Background: a robotic mower's drive wheel is plastic and its gearbox shaft is steel. This part joins them. Datum: the shaft's shoulder, z outward, in mm.

- Shaft: shoulder 11.4 across, then a hexagon 8 across flats up to z = 12.6, then an M8 thread. An M8 lock nut at 10 Nm, on a 16 mm washer, holds the part.
- Wheel: its flat web starts at z = 5 and is 4 thick. It has a 22.3 centre hole and three 5.5 holes on a circle of 38 for M5 screws put in from outside.
- Inward, a fixed housing ends 6 mm before the shoulder.
- Peak torque 9 Nm either way; 38 N of wheel load at z = 21.
- Wet grass, soil and fertiliser.
- The wheel comes off for service while this part stays on the shaft.
- 60,000 a year.

A hexagonal hole with a flange round it suits pressing and sintering: punches and a core rod form the whole shape, and only three threads are cut afterwards. Stainless, because it sits in wet grass.

The flange is 52 mm across and 5 thick. Its face is the wheel's seat, and three M5 threads on the 38 mm circle hold the wheel. At 9 Nm each screw has to hold 9 / (3 x 0.019) = 158 N by friction. A 22 mm boss passes through the web's 22.3 mm hole and centres the wheel.

The part is 13 mm long, 0.4 more than the hexagon, so the nut clamps the hub and not the end of the hexagon. The nut pulls with roughly 10 / (0.2 x 0.008) = 6,250 N. Between hexagon and rim the shoulder offers only 46 mm², so the pressure is about 136 MPa, which rules out plastic and soft alloys here. The bore has 0.06 mm of play on the flats.

CAD program (FreeCAD, mm):

```python
"""Wheel hub."""

import math
import FreeCAD as App
import Part
from FreeCAD import Vector

SHAFT_HEX = 8
HUB_L = 13
HUB_T = 5
HUB_D = 52
HUB_BOSS = 22
HUB_PCD = 38
HUB_PLAY = 0.06


def hexagon(flats):
    radius = flats / 2 / math.cos(math.pi / 6)
    corners = [Vector(radius * math.cos(k * math.pi / 3), radius * math.sin(k * math.pi / 3), 0) for k in range(6)]
    return Part.Face(Part.makePolygon(corners + corners[:1]))


def wheel_hub(tapped):
    """Its nut, at 10 Nm, clamps it against 46 mm2 of the shaft's shoulder with 140 MPa."""
    hub = Part.makeCylinder(HUB_D / 2, HUB_T).fuse(Part.makeCylinder(HUB_BOSS / 2, HUB_L)).removeSplitter()
    hub = hub.cut(hexagon(SHAFT_HEX + HUB_PLAY).extrude(Vector(0, 0, HUB_L)))
    if tapped:
        for k in range(3):
            angle = k * 2 * math.pi / 3
            place = Vector(HUB_PCD / 2 * math.cos(angle), HUB_PCD / 2 * math.sin(angle), 0)
            hub = hub.cut(Part.makeCylinder(5 / 2, HUB_T, place))
    return hub


result = wheel_hub(True)
Part.show(result)
```
